Three 10 kV cables end at the rear of our indoor transformer. Each needs an insulator that holds its terminal away from the earthed frame, so 900 a year.

It stands out horizontally from a steel bracket with a flat seat 70 mm wide and a 13.5 mm hole for an M10 bolt. At the other end an M10 bolt clamps a copper terminal strip, 30 x 5, and the flat end of a lead. Their contact face must lie 145 mm from the bracket's seat, level with the coil's own terminal.

Both bolts enter brass inserts embedded in the part, 20 mm in diameter and 40 long, knurled and with a groove at half length. Tightened to 20 N m, a bolt pulls with about 10 kN.

The insulator must stand a 75 kV impulse, with bare live metal at least 120 mm from earth. The room is dry and at up to 40 °C, but dust settles.

The part has to insulate in three ways: through the air, through the solid and along a dusty surface. Epoxy cast round the two brass inserts does this in one piece.

- **Air:** the contact face stands 145 mm from the bracket, over the 120 mm asked.
- **Solid:** 64.5 mm of resin lies between the inserts, so the impulse gives 75/64.5 = 1.2 kV/mm on average. At the inserts' rounded ends it is several times that, still under the 20 kV/mm or so that sound epoxy stands.
- **Surface:** nine sheds of 78 mm on a 56 mm core form ten grooves 11 mm deep. They add 10 × 2 × 11 = 220 mm to the 143 mm body; with rounded edges and leaning flanks the path is about 335 mm.

A plain collar 24 mm long closes each end. The foot's collar gives a flat seat 70 mm across. There the insert is sunk 0.5 mm, so the bolt draws the whole foot onto the bracket, at 10 kN over 3600 mm² = 2.8 MPa. At the head the insert stands 2 mm proud, and copper is clamped on brass, not on resin that would creep.

The flanks of sheds and collars lean by 2°. The resin shrinks onto the mould's ribs between them, and from flanks square to the axis the mould's halves would not draw off cleanly. With this draft a shed 5 mm thick at its rounded rim grows to 5.6 mm at the core.

The part in build123d (millimetres):

```python
"""HV insulator. Sheds between two plain collars. It stands on its whole foot; at the head the insert stands proud and carries the terminal. Drawn upright: the bracket's seat is z = 0, and z points out from the bracket."""

from build123d import *

ON_BASE = (Align.CENTER, Align.CENTER, Align.MIN)
HANGING = (Align.CENTER, Align.CENTER, Align.MAX)
EDGE_BREAK = 0.5
INSULATOR_L, INSULATOR_CORE_D, INSULATOR_D, COLLAR_L, COLLAR_EDGE_R = 145, 56, 78, 24, 4
INSULATOR_SHEDS = (9, 10, 5)  # count, pitch, thickness at the rim
FLANK_DRAFT = 0.035  # slope of the flanks of sheds and collars, 2 degrees, so that the mould's halves draw off
INSERT_SUNK = 0.5  # in the insulator's foot, so that the bolt draws the whole foot onto the bracket
INSERT_PROUD = 2
INSERT_EDGE_R = 2
KEY_GROOVE_W, KEY_GROOVE_DEPTH = 4, 1.5
SOCKET_D = 20
HV_SOCKET_L = 40


def tube(bore, outside, length):
    with BuildPart() as piece:
        with BuildSketch():
            Circle(outside / 2)
            Circle(bore / 2, mode=Mode.SUBTRACT)
        extrude(amount=length)
    return piece.part


def grooved_plug(diameter, length):
    """The outside of an insert, face on z = 0. The resin keys into its groove and its knurl, which isn't drawn, and the buried end is rounded against the field."""
    with BuildPart() as plug:
        Cylinder(diameter / 2, length, align=HANGING)
        chamfer(plug.edges().sort_by(Axis.Z)[-1], EDGE_BREAK)
        fillet(plug.edges().sort_by(Axis.Z)[0], INSERT_EDGE_R)
        with Locations((0, 0, -(length + KEY_GROOVE_W) / 2)):
            add(tube(diameter - 2 * KEY_GROOVE_DEPTH, diameter, KEY_GROOVE_W), mode=Mode.SUBTRACT)
    return plug.part


INSULATOR_ENDS = [Pos(0, 0, INSERT_SUNK) * Rot(180, 0, 0), Pos(0, 0, INSULATOR_L)]


def flank_wedge(reach):
    """The corners of a flat diamond. Laid along a flank that is straight out to that radius, it gives the flank its draft."""
    rise = reach * FLANK_DRAFT
    return [(reach, 0), (0, rise), (-reach, 0), (0, -rise)]


def ribbed(length, core, outside, sheds):
    """The section through an insulator's core and sheds, about its middle."""
    count, pitch, thickness = sheds
    with BuildSketch() as section:
        RectangleRounded(core, length, INSERT_EDGE_R)
        with GridLocations(0, pitch, 1, count):
            SlotOverall(outside, thickness)
            with GridLocations(0, thickness, 1, 2):
                Polygon(*flank_wedge((outside - thickness) / 2), align=None)
    return section.sketch


length = INSULATOR_L - INSERT_PROUD
section = ribbed(length, INSULATOR_CORE_D, INSULATOR_D, INSULATOR_SHEDS)
with BuildPart() as body:
    with BuildSketch(Plane.XZ):
        with Locations((0, length / 2)):
            add(section)
            with GridLocations(0, length - COLLAR_L, 1, 2):
                RectangleRounded(INSULATOR_D, COLLAR_L, COLLAR_EDGE_R)
            # Only the collars' inner flanks lean; the seat and the head stay flat
            with GridLocations(0, length - 2 * COLLAR_L, 1, 2):
                Polygon(*flank_wedge(INSULATOR_D / 2 - COLLAR_EDGE_R), align=None)
        split(bisect_by=Plane.YZ)
    revolve(axis=Axis.Z)
    Cylinder(SOCKET_D / 2 - EDGE_BREAK, INSERT_SUNK, align=ON_BASE, mode=Mode.SUBTRACT)
    with Locations(INSULATOR_ENDS):
        add(grooved_plug(SOCKET_D, HV_SOCKET_L), mode=Mode.SUBTRACT)

result = body.part
```
